- Fastens a rubber suction cup to its holder, and lets the cup's air through.
- Datum: the end of a 9 mm spigot on the holder. It has an M6 thread that starts 1.5 mm inside and runs to 11 mm.
- The rubber lies round the spigot and in front of it. It must be clamped so that its front surface ends 3 mm before the datum, however hard the screw is tightened.
- The cup's recess is 15.4 mm across. The sheet touches the cup's lip 12 mm before the datum, and its innermost ribs about 9 mm before it; the screw must stay clear of both.
- Turned by a key from the front when cups are changed.
- Pull: 113 N. Passage at least 2 mm.
- Pressing oil, wet sheet, 0 to 60 °C.
- Quantity: 5,000 a year.

The clamped thickness must not depend on torque. A 9 mm collar, 3 mm long, therefore sits under the head and bottoms on the spigot, metal on metal.

The head is 15 mm across, which just enters the recess, and 3 mm thick. Its face ends 6 mm before the datum, 3 mm short of the ribs. On the rubber it bears over about 100 mm², so the full pull makes only about 1 MPa. Its front edge is rounded.

Air passes through a 3 mm bore. A 6 mm mouth opens it to the cup, and behind that a 3 mm hexagon is broached for the key, down to 7.5 mm. The M6 shank has no relief groove under the collar, as that would thin a hollow section. At the thread's root, 113 N / 10.8 mm² gives 10 MPa.

I turn it from stainless 303: it cuts well and needs no plating that a key could scrape off.

The model, in CadQuery:

```python
"""Cup screw; z runs from the head's face toward the holder, and the brief's datum, the spigot's end, lies at z = 6."""

import math
import cadquery as cq

head_d, head_h, head_edge = 15, 3, 0.5
mouth_d, mouth_depth, mouth_chamfer = 6, 3.5, 0.4
screw_len = 15.5
screw_d = 6
collar_d, collar_h = 9, 3  # bottoms on the spigot and so sets the rubber's squeeze
screw_tip_d = 4.7
air_d = 3
screw_key, screw_key_depth = 3, 7.5
lead = 0.3
key_play = 0.05
drill_point = 140


def tan(degrees):
    return math.tan(math.radians(degrees))


def point_len(d):
    """The length of a drill's point."""
    return d / 2 / tan(drill_point / 2)


shoulder = head_h + collar_h
screw = (
    cq.Workplane("XZ")
    .moveTo(mouth_d / 2 + mouth_chamfer, 0)
    .lineTo(head_d / 2 - head_edge, 0)
    .tangentArcPoint((head_edge, head_edge), relative=True)
    .lineTo(head_d / 2, head_h - lead)
    .lineTo(head_d / 2 - lead, head_h)
    .lineTo(collar_d / 2, head_h)
    .lineTo(collar_d / 2, shoulder - lead)
    .lineTo(collar_d / 2 - lead, shoulder)
    .lineTo(screw_d / 2, shoulder)
    .lineTo(screw_d / 2, screw_len - (screw_d - screw_tip_d) / 2)
    .lineTo(screw_tip_d / 2, screw_len)
    .lineTo(air_d / 2, screw_len)
    .lineTo(air_d / 2, mouth_depth + point_len(mouth_d - air_d))
    .lineTo(mouth_d / 2, mouth_depth)
    .lineTo(mouth_d / 2, mouth_chamfer)
    .close()
    .revolve(360, (0, 0, 0), (0, 1, 0))
)
# Key socket
screw = screw.cut(
    cq.Workplane("XY")
    .polygon(6, (screw_key + key_play) / math.cos(math.radians(30)))
    .extrude(screw_key_depth)
)

result = screw
```
